A weighing cradle on a field robot holds a 400 x 600 mm picking crate at its four corners, and this piece makes two of them, 300 a year. Its datum is the end of an aluminium bar, 31.75 mm square, on the bar's axis: x runs on out of the bar, z up, and outboard is to the right when one looks along x. The crate's corner comes at x 25 and 35 mm outboard and needs 7.5 mm of play each way, and a 16 mm rod that ties the corners runs across at x 46, z 20. Sun and rain are constant, and a crate set down badly can put its whole 490 N on one corner.

The piece is a sleeve for the bar, a cup for the crate and an eye for the rod. At 300 a year it is printed, from ASA, which stands the sun.

The sleeve takes 45 mm of the bar with 3 mm side walls, and a screw from below holds it. The crate sits at z 21, on the sleeve's roof. A stop at x 32.5 and a 4 mm lip 42.5 mm outboard, both 15 mm high, give it its play. The rod's eye, 34 mm across, lies behind the stop, clear of the crate.

Past the bar's end the body is 16 mm deep and 38.5 wide. With 490 N at the stop, 19.5 mm further out, it bends with 9.6 N m, or 6 MPa. It is printed lying on its inboard side, so that the layers run from sleeve to eye and this bending doesn't peel them apart.

The shelf that carries the crate outboard of the sleeve is 16 mm thick and reaches down to z 5, level with the body's underside. 490 N at the lip, 23.2 mm out from the body's side, bends it with 11.4 N m, and this pulls across the layers, where printed ASA parts at some 20 to 30 MPa. Even with the stop as a rib, a shelf of 6 mm would see 24 MPa; this one sees 8 MPa. The other two corners are this piece's mirror image, and their designer is asked for the same 16 mm.

The model, in build123d:

```python
"""Mirrored cradle corner. The origin lies on the bar's axis at the sleeve's mouth, 45 mm inside the bar's end, so x is 45 more here than from that end."""

from build123d import *

CLEAR = {3: 3.4, 3.5: 4, 4: 4.5, 5: 5.5, 6: 6.6, 8: 9}
WALL = 3
SLEEVE_PLAY = 0.4
CRADLE_Y = 265
SIDE_BAR = 31.75
SIDE_BAR_L = 350
CORNER_L, CORNER_GRIP, CORNER_SCREW = 50, 45, 14
LUG_ROOM, LUG_SEAT, LUG_LIP, LIP_WALL, CORNER_STEP = (415, 615), 21, 15, 4, 28  # for a 400 x 600 lug, ISO 3394
ROD_X = 221
ROD_RISE = 20
ROD_D = 16
ROD_EYE = 34
UP = (Align.CENTER, Align.CENTER, Align.MIN)
DOWN = (Align.CENTER, Align.CENTER, Align.MAX)


def facing(at, way):
    """A place at a point, with its z along a direction."""
    return Plane(origin=at, z_dir=way).location


def outline(points, plane=Plane.XY):
    """A sketch of a polygon; a third number rounds that corner."""
    area = sum(a[0] * b[1] - b[0] * a[1] for a, b in zip(points, points[1:] + points[:1]))
    with BuildSketch(plane) as sketch:
        Polygon(*[p[:2] for p in (points if area > 0 else points[::-1])], align=None)
        for p in points:
            if len(p) > 2:
                fillet(sketch.vertices().sort_by_distance((p[0], p[1], 0))[0], p[2])
    return sketch.sketch


def holes(places, d, depth):
    """Plain holes, from each place against its z."""
    with Locations(*places):
        Cylinder(d / 2, depth, align=DOWN, mode=Mode.SUBTRACT)


def posts(places, d, height, mode=Mode.ADD):
    """Round bosses, from each place along its z."""
    with Locations(*places):
        Cylinder(d / 2, height, align=UP, mode=mode)


def block(x, y, z, mode=Mode.ADD):
    """A box between two values on each axis."""
    with Locations(((x[0] + x[1]) / 2, (y[0] + y[1]) / 2, (z[0] + z[1]) / 2)):
        Box(abs(x[1] - x[0]), abs(y[1] - y[0]), abs(z[1] - z[0]), mode=mode)


CORNER_X = SIDE_BAR_L / 2 - CORNER_GRIP  # where the corner's sleeve begins
CORNER_HALF = SIDE_BAR / 2 + SLEEVE_PLAY + WALL
side = -1

h, eye, top = CORNER_HALF, ROD_X - CORNER_X, LUG_SEAT + LUG_LIP
stop, lip = LUG_ROOM[0] / 2 - CORNER_X, LUG_ROOM[1] / 2 - CRADLE_Y
with BuildPart() as corner:
    extrude(outline([(0, -h), (CORNER_L, -h), (CORNER_L, -3), (CORNER_L + 8, 5), (eye, 5), (eye, top), (0, top)], Plane.XZ), amount=h, both=True)
    posts([facing((eye, -h, ROD_RISE), (0, 1, 0))], ROD_EYE, 2 * h)
    block((CORNER_STEP, stop + LIP_WALL), (0, side * (lip + LIP_WALL)), (5, top))  # the shelf is as deep as the body, as its load pulls across the layers
    block((0, stop), (-side * h, side * lip), (LUG_SEAT, 2 * top), Mode.SUBTRACT)
    holes([facing((eye, h, ROD_RISE), (0, 1, 0))], ROD_D + 0.6, 2 * h)
    half = SIDE_BAR / 2 + SLEEVE_PLAY
    block((0, CORNER_GRIP), (-half, half), (-SIDE_BAR / 2, half + SLEEVE_PLAY), Mode.SUBTRACT)
    holes([facing((CORNER_SCREW, 0, -h), (0, 0, -1))], CLEAR[3.5], WALL + 1)
    holes([facing((eye + ROD_EYE / 2, 0, ROD_RISE), (1, 0, 0))], CLEAR[3.5], ROD_EYE / 2)

result = corner.part
```
